Lower body half of a tracked toy car, 50,000 a year. Datum: midway between axles; x forward, z up, mm.

- Upper half: joins at z 0; screw bosses end at (−50, ±25, 4.5), (−28, ±18, 9), (50, ±25, 4.5).
- Two nylon side frames, trapped in the joint: bars z ±8.5, y ±36.6 to ±41.6; 16 mm collars at x −51.5, 0, 51.5; bosses 7.6 and 4.6 at x −31.5, −19.5; gear cases x −45 to 12.5, z ±12.5, y ±30 to ±41.6.
- Motor sleeves: 23.6 high, 18.6 wide across their flats, x −9, inward to y ±17; the motors end at y ±2.7.
- Cell, loaded from below: 14.5 × 52.5, across at x 11.2; connector 5.2 × 10.2 at x 23.8, its leads rising to the board.
- Hatch: x 0.8 to 34.5, y ±30, 2 thick; tabs y ±21; M3 screw x −5.4, in an ear that reaches x −10.5 and is 4.2 deep.
- Board: 28 × 44, x 17, underside z 2.8; holes (7, ±16.5).
- Switch: x 44, ears z −12.5, holes y ±9.5; knob down.

Stay above z −24, within y ±44.4. Landing: 330 N upward or downward on a wheel, at x ±51.5, y ±56.

The piece has to hold two drives in its joint and take the cell from below. I mould it in ABS with a 2.2 mm skin, the belly at z −22.5. Everything loaded from below is sunk into the underside and everything else stands inside, so the mould opens straight.

A 330 N landing acts about 12.9 mm outside the collar seats. Over a 17 mm high bar that couple needs at least 330 × 12.9 / 17 = 250 N. So a 1.4 mm bulkhead, buttressed by two ribs, stands 0.1 mm behind each end of the frames.

The seats are half-round notches. The centre one locates the frame; the others are 0.7 mm longer, because nylon swells. A tongue 1 mm thick and 1.2 mm high laps the joint.

The bay is 23.8 × 54 mm, with a divider between cell and connector. An opening of 6.4 × 11.6 mm in its roof lets the connector through. A drafted dimple of 11.5 × 28 mm gives a fingertip room at the switch.

CAD program (CadQuery, mm):

```python
"""Lower hull."""

from math import atan2, copysign, cos, radians, sin, tan
import cadquery as cq

WALL = 1.6
RIB = 1.2
DRAFT = 1
CORE_DRAFT = 0.5  # bores, posts and ribs
LEAD_IN = 0.4
ROOT_ROUND = 0.4  # inside corners
GATE_ROOM = 0.6  # over a gate's stub
CASE_SCREW = (2.6, 8, 2.1, 2.9, 5.4)
SMALL_SCREW = (2.3, 6, 1.85, 2.7, 4.8)
SWITCH_SCREW = (2.3, 5, 1.85, 2.7, 4.8)
TIP_ROOM = 1  # pilot hole beyond a screw's tip
WHEELBASE = 103
AXLE_X = WHEELBASE / 2
END_WELL_Y = 58.8
CENTRE_WELL_Y = 44
WELLS = ((-AXLE_X, END_WELL_Y), (0, CENTRE_WELL_Y), (AXLE_X, END_WELL_Y))
FIRST, SECOND, THIRD = (0.5, 10, 32), (0.5, 12, 36), (0.8, 12, 38)
SHAFT_X = -AXLE_X + THIRD[0] * (THIRD[1] + THIRD[2]) / 2
PIN_X = SHAFT_X + SECOND[0] * (SECOND[1] + SECOND[2]) / 2
MOTOR_X = PIN_X + FIRST[0] * (FIRST[1] + FIRST[2]) / 2
RUN = 0.2  # other play on the diameter
MOTOR_D = 20.1
MOTOR_LENGTH = 25
TAIL_LENGTH = 2.3
FRAME_Y, COVER_Y = 41.6, 31.6
MOTOR_Y = COVER_Y - WALL
BAR_DEPTH = 5
CASE_REAR = -45
COLLAR_D = 16
OUTER_BOSS = 7.6
PIN_BOSS = 4.6
SLEEVE_PLAY = 0.15
HULL_Y, HULL_WALL, HULL_DRAFT, HULL_ROUND, NOSE_R = 44.2, 2.2, 1.5, 5, 13.5
LOWER = (22.5, 38)
DECK_HEIGHT = 22.5
TONGUE, TONGUE_HEIGHT, SEAM_PLAY = 1, 1.2, 0.2
NOTCH_SLACK = 0.7  # the centre collar locates a frame; its other notches are this much longer, for nylon swells
HULL_SCREWS = [(x, side * y, seat) for x, y, seat in ((-50, 25, 4.5), (-28, 18, 9), (50, 25, 4.5)) for side in (-1, 1)]
HEAD_ROOM = 5.6  # bore for a screw's head
STOP_GAP, STOP_PITCH, STOP_Z, TAIL_GAP = 0.1, 3.6, 1.5, 0.4  # ribs behind the frames and the motors
BULKHEAD_X, BULKHEAD = 45.8, 1.4  # a wall behind each wheel post, from there to the nose
CRADLE_Y, CRADLE_Z, CRADLE_WIDTH, CRADLE_GAP = 19, 10.2, 14, 0.15  # saddles round the motors' sleeves
BAY_REAR, BAY_FRONT, BAY_Y, BAY_ROOF, BAY_CORNER = 3.8, 27.6, 27, -4.4, 1.5
DIVIDER_X = 19.7
DIVIDER_Y = 13.5
DIVIDER_HEIGHT = 11
DIVIDER = 1.8
HATCH_REAR, HATCH_FRONT, HATCH_Y, HATCH_CORNER, HATCH_WALL, HATCH_PLAY = 0.8, 34.5, 30, 3, 2, 0.25
EAR_X = -5.4
EAR_D = 9.4
EAR_DEPTH = 4.2
EAR_DRAFT = 5
TAB_Y = 21
TAB_WIDTH = 8
HATCH_GATE_X, GATE_NOTCH = (HATCH_REAR + HATCH_FRONT) / 2, 5  # the seat is notched at the hatch's gate
HATCH_Z = -LOWER[0]
PLUG_X = 23.8
LEAD_HOLE_Y = -20.6
LEAD_HOLE = (6.4, 11.6)
CAPTIVE_LENGTH = 10
CAPTIVE_THREAD = 3.5
CAPTIVE_HOLE = 3.3
RETAINER_D = 6
RETAINER = 0.5
RETAINER_ROOM = 0.3
INSERT_D, INSERT_LENGTH, INSERT_BOSS = 4, 4, 8
EAR_Z = HATCH_Z + EAR_DEPTH
INSERT_Z = EAR_Z - WALL + CAPTIVE_LENGTH - CAPTIVE_THREAD + INSERT_LENGTH
SWITCH_X, SWITCH_Z, SWITCH_TRAVEL, SWITCH_HOLES = 44, -12.5, 2.3, 19
SWITCH_PLATE = (6.6, 24, 0.5)
KNOB = 3.9
DIMPLE, DIMPLE_Z, DIMPLE_CORNER, DIMPLE_DRAFT = (11.5, 28), -19, 4.5, 20  # room for a fingertip on each side of the knob
BOARD = (28, 44, 1.2)
BOARD_X = 17
BOARD_Z = 2.8
BOARD_HOLES, BOARD_REST = ((-10, 16.5), (-10, -16.5)), 9
BOARD_REST_LENGTH = 24
ON_FLOOR = (True, True, False)


def lean(height, angle):
    """How far a drafted face moves over its height."""
    return abs(height) * tan(radians(angle))


def turned(*corners):
    """A round body about z, from the (radius, z) corners of its section."""
    return cq.Workplane("XZ").polyline(corners).close().revolve(360, (0, 0, 0), (0, 1, 0))


def peg(d, start, end, draft=CORE_DRAFT):
    """A round of diameter d at start that narrows toward end; a negative draft widens it."""
    return turned((0, start), (d / 2, start), (d / 2 - lean(end - start, draft), end), (0, end))


def cored(d, start, end, draft=CORE_DRAFT):
    """A hole of diameter d, with a lead-in at its mouth (start); the insert's has no draft."""
    throat = start + copysign(LEAD_IN, end - start)
    return turned((0, start), (d / 2 + LEAD_IN, start), (d / 2, throat), (d / 2 - lean(end - throat, draft), end), (0, end))


def pad(length, width, corner, start, end, draft=DRAFT):
    """A rounded block of that size at start that narrows toward end; a negative draft widens it."""
    less = lean(end - start, draft)
    near = cq.Sketch().rect(length, width).vertices().fillet(max(corner, 0.2))
    far = cq.Sketch().rect(length - 2 * less, width - 2 * less).vertices().fillet(max(corner - less, 0.2))
    return (
        cq.Workplane("XY", origin=(0, 0, start))
        .placeSketch(near, far.moved(cq.Location(cq.Vector(0, 0, end - start))))
        .loft(ruled=True)
    )


def rib(length, start, end, thickness=RIB):
    """A rib along y, of that length and thickness at its free edge (start), drafted toward its root (end)."""
    more = lean(end - start, CORE_DRAFT)
    return (
        cq.Workplane("XY", origin=(0, 0, start))
        .rect(thickness, length)
        .workplane(offset=end - start)
        .rect(thickness + 2 * more, length + 2 * more)
        .loft(ruled=True)
    )


def hull_form(shape, inset=0):
    """One half of the hull over its seam: a flat, a sweep down to each round nose, and drafted sides."""
    height, flat = shape
    run, drop = AXLE_X - flat, height - NOSE_R
    sweep_drop = (run**2 - drop**2) / (2 * drop)
    meet, nose, side = atan2(sweep_drop, run), NOSE_R - inset, HULL_Y - inset
    blend = (AXLE_X + nose * cos(meet), nose * sin(meet))
    middle = (AXLE_X + nose * cos(meet / 2), nose * sin(meet / 2))
    top = side - lean(height + 1, HULL_DRAFT)
    sides = (
        cq.Workplane("YZ")
        .polyline([(-side, 0), (side, 0), (top, height + 1), (-top, height + 1)])
        .close()
        .extrude(WHEELBASE, both=True)
    )
    return (
        cq.Workplane("XZ")
        .moveTo(-AXLE_X - nose, 0)
        .lineTo(AXLE_X + nose, 0)
        .threePointArc(middle, blend)
        .tangentArcPoint((flat, height - inset), relative=False)
        .lineTo(-flat, height - inset)
        .tangentArcPoint((-blend[0], blend[1]), relative=False)
        .threePointArc((-middle[0], middle[1]), (-AXLE_X - nose, 0))
        .close()
        .extrude(HULL_Y + 1, both=True)
        .intersect(sides)
        .faces(">Y or <Y")
        .edges("not <Z")
        .fillet(HULL_ROUND - inset)
    )


def seam(shape, inset):
    """The hull's outline at the seam."""
    return hull_form(shape, inset).faces("<Z").val().outerWire()


def frame_notches():
    """The seats in the seam for each frame's collars and bearing bosses."""
    notches = cq.Workplane("XY")
    for side in (-1, 1):
        for x, d in [(x, COLLAR_D) for x, _ in WELLS] + [(SHAFT_X, OUTER_BOSS + RUN), (PIN_X, PIN_BOSS + RUN)]:
            seat = cq.Workplane("XZ", origin=(x, side * HULL_Y, 0))
            if x:
                seat = seat.slot2D(NOTCH_SLACK + d + SEAM_PLAY, d + SEAM_PLAY)
            else:
                seat = seat.circle((d + SEAM_PLAY) / 2)
            notches = notches.union(seat.extrude(2 * HULL_WALL, both=True))
    return notches


def stop_ribs():
    """Buttressed bulkheads that keep the frames upright against the hull's sides, and ribs that keep the motors in their sleeves."""
    edge, root, face = -STOP_Z, -(DECK_HEIGHT + 1), FRAME_Y - BAR_DEPTH - STOP_GAP
    slope = lean(root - edge, CORE_DRAFT)
    sleeve = MOTOR_D / 2 + SLEEVE_PLAY + WALL - lean(MOTOR_Y - CRADLE_Y - RIB / 2, DRAFT)
    cradle = rib(CRADLE_WIDTH, -CRADLE_Z, root).rotate((0, 0, 0), (0, 0, 1), 90)
    ribs = cradle.translate((MOTOR_X, -CRADLE_Y, 0)).union(cradle.translate((MOTOR_X, CRADLE_Y, 0)))
    ribs = ribs.cut(cq.Workplane("XZ", origin=(MOTOR_X, 0, 0)).circle(sleeve + CRADLE_GAP).extrude(MOTOR_Y, both=True))
    for x, y, _ in HULL_SCREWS:
        if abs(x) > -CASE_REAR:
            inner, outer = abs(y) + RIB, face - BULKHEAD / 2
            buttress = rib(outer - inner, edge - LEAD_IN, root)
            for step in (-STOP_PITCH / 2, STOP_PITCH / 2):
                ribs = ribs.union(buttress.translate((x + step, copysign((inner + outer) / 2, y), 0)))
            section = ((face - BULKHEAD, edge), (face - LEAD_IN, edge), (face, edge - 2 * LEAD_IN), (face + slope, root), (face - BULKHEAD - slope, root))
            plane = cq.Plane(
                origin=(copysign(BULKHEAD_X, x), 0, 0),
                xDir=(0, 1, 0),
                normal=(1, 0, copysign(lean(1, DRAFT), -x)),
            )
            outline = cq.Wire.makePolygon([plane.toWorldCoords((copysign(u, y), v)) for u, v in section], close=True)
            ribs = ribs.union(cq.Workplane(obj=cq.Solid.extrudeLinear(outline, [], cq.Vector(copysign(2 * NOSE_R, x), 0, 0))))
    tail_stop = rib(2 * (MOTOR_Y - MOTOR_LENGTH - TAIL_LENGTH - TAIL_GAP), edge, root)
    return ribs.union(tail_stop.translate((MOTOR_X, 0, 0)))


def hatch_block(grow, start, height):
    """The hatch's outline with its ear, grown and extruded up from start."""
    ear = (
        cq.Workplane("XY", origin=(EAR_X / 2 + HATCH_REAR, 0, start))
        .slot2D(2 * HATCH_REAR - EAR_X + EAR_D + 2 * (LEAD_IN + grow), EAR_D + 2 * (LEAD_IN + grow))
        .extrude(height)
    )
    return (
        cq.Workplane("XY", origin=((HATCH_REAR + HATCH_FRONT) / 2, 0, start))
        .rect(HATCH_FRONT - HATCH_REAR + 2 * grow, 2 * (HATCH_Y + grow))
        .extrude(height)
        .edges("|Z")
        .fillet(HATCH_CORNER + grow)
        .union(ear)
    )


def lower_hollows(grow=0):
    """Battery bay, hatch seat, switch dimple with the knob's slot, and screw wells, sunk into the underside; grown, the plastic behind them."""
    below = HATCH_Z - 1
    bay = pad(BAY_FRONT - BAY_REAR + 2 * grow, 2 * (BAY_Y + grow), BAY_CORNER + grow, BAY_ROOF + grow, below, -DRAFT)
    gate = pad(GATE_NOTCH + 2 * grow, 2 * (GATE_ROOM + grow), LEAD_IN + grow, HATCH_Z + HATCH_WALL + grow, below, -DRAFT)
    ear = peg(EAR_D + 2 * (HATCH_PLAY + grow), HATCH_Z + HATCH_WALL, EAR_Z + grow, EAR_DRAFT)
    dimple = pad(DIMPLE[0] + 2 * grow, DIMPLE[1] + 2 * grow, DIMPLE_CORNER + grow, DIMPLE_Z + grow, below, -DIMPLE_DRAFT)
    knob = pad(KNOB + 1 + 2 * grow, KNOB + SWITCH_TRAVEL + 1 + 2 * grow, LEAD_IN + grow, SWITCH_Z, DIMPLE_Z, -DRAFT)
    hollows = (
        bay.translate(((BAY_REAR + BAY_FRONT) / 2, 0, 0))
        .union(hatch_block(HATCH_PLAY + grow, below, 1 + HATCH_WALL + grow))
        .union(gate.translate((HATCH_GATE_X, HATCH_Y, 0)))
        .union(ear.translate((EAR_X, 0, 0)))
        .union(dimple.translate((SWITCH_X, 0, 0)))
        .union(knob.translate((SWITCH_X, 0, 0)))
    )
    for x, y, seat in HULL_SCREWS:
        hollows = hollows.union(peg(HEAD_ROOM + 2 * grow, seat - WALL + grow, below, -DRAFT).translate((x, y, 0)))
    return hollows


def tab_slots():
    """Openings in the hatch's seat, through which its tabs reach over the skin."""
    rear, front = BAY_FRONT + WALL + 2 * HATCH_PLAY, HATCH_FRONT + HATCH_PLAY
    slots = cq.Workplane("XY")
    for end, floor in ((front, HATCH_Z + HATCH_WALL), (LOWER[1] - HATCH_PLAY, HATCH_Z + HULL_WALL)):
        for side in (-1, 1):
            slots = slots.union(
                cq.Workplane("XY", origin=((rear + end) / 2, side * TAB_Y, floor))
                .box(end - rear, TAB_WIDTH + 4 * HATCH_PLAY, 2 * WALL, centered=ON_FLOOR)
            )
    return slots


roof, insert_floor = BAY_ROOF + WALL, INSERT_Z - INSERT_LENGTH - TIP_ROOM
switch_screws = [(SWITCH_X, side * SWITCH_HOLES / 2) for side in (-1, 1)]
board_screws = [(BOARD_X + x, y) for x, y in BOARD_HOLES]

inside = (
    hull_form(LOWER, HULL_WALL / 2)
    .mirror("XY")
    .union(cq.Workplane("XY").box(2 * WHEELBASE, 2 * HULL_Y, DECK_HEIGHT, centered=ON_FLOOR))
)

fittings = (
    lower_hollows(WALL)
    .union(stop_ribs())
    .union(peg(INSERT_BOSS, INSERT_Z, EAR_Z, -DRAFT).translate((EAR_X, 0, 0)))
)
for x, y in switch_screws:
    fittings = fittings.union(peg(SWITCH_SCREW[4], SWITCH_Z, DIMPLE_Z, -DRAFT).translate((x, y, 0)))
for x, y in board_screws:
    fittings = fittings.union(peg(SMALL_SCREW[4], BOARD_Z, BAY_ROOF, -DRAFT).translate((x, y, 0)))
fittings = (
    fittings
    .union(rib(BOARD_REST_LENGTH, BOARD_Z, BAY_ROOF).translate((BOARD_X + BOARD_REST, 0, 0)))
    .intersect(inside)
)

tongue = cq.Solid.extrudeLinear(
    seam(LOWER, HULL_WALL - TONGUE), [seam(LOWER, HULL_WALL)], cq.Vector(0, 0, TONGUE_HEIGHT)
)
hull = (
    hull_form(LOWER)
    .mirror("XY")
    .cut(hull_form(LOWER, HULL_WALL).mirror("XY"))
    .union(cq.Workplane(obj=tongue))
    .cut(frame_notches())
    .union(fittings)
    .cut(lower_hollows())
    .cut(tab_slots())
    .union(rib(2 * DIVIDER_Y, BAY_ROOF - DIVIDER_HEIGHT, BAY_ROOF, DIVIDER).translate((DIVIDER_X, 0, 0)))
)

# inside corners of the bay's roof, and the roots of what stands on it
hull = hull.edges(
    cq.selectors.BoxSelector(
        (BAY_REAR - 0.1, -BAY_Y - 0.1, BAY_ROOF - 0.01),
        (BAY_FRONT + 0.1, BAY_Y + 0.1, roof + 0.01),
    )
).fillet(ROOT_ROUND)

hull = (
    hull
    .cut(pad(*LEAD_HOLE, BAY_CORNER, BAY_ROOF, roof, 0).translate((PLUG_X, LEAD_HOLE_Y, 0)))
    .cut(pad(*LEAD_HOLE, BAY_CORNER, roof - LEAD_IN, roof, -45).translate((PLUG_X, LEAD_HOLE_Y, 0)))
    .cut(peg(RETAINER_D + 2 * RETAINER_ROOM, EAR_Z, EAR_Z + RETAINER + RETAINER_ROOM).translate((EAR_X, 0, 0)))
    .cut(cored(CAPTIVE_HOLE + RUN, EAR_Z + RETAINER + RETAINER_ROOM, insert_floor).translate((EAR_X, 0, 0)))
    .cut(cored(INSERT_D, INSERT_Z, insert_floor, 0).translate((EAR_X, 0, 0)))
)
for places, screw, top, grip in ((switch_screws, SWITCH_SCREW, SWITCH_Z, SWITCH_PLATE[2]), (board_screws, SMALL_SCREW, BOARD_Z, BOARD[2])):
    for x, y in places:
        hull = hull.cut(cored(screw[2], top, top - screw[1] + grip - TIP_ROOM).translate((x, y, 0)))
for x, y, seat in HULL_SCREWS:
    hull = hull.cut(cq.Workplane("XY", origin=(x, y, seat - WALL)).circle(CASE_SCREW[3] / 2).extrude(WALL))

result = hull
```
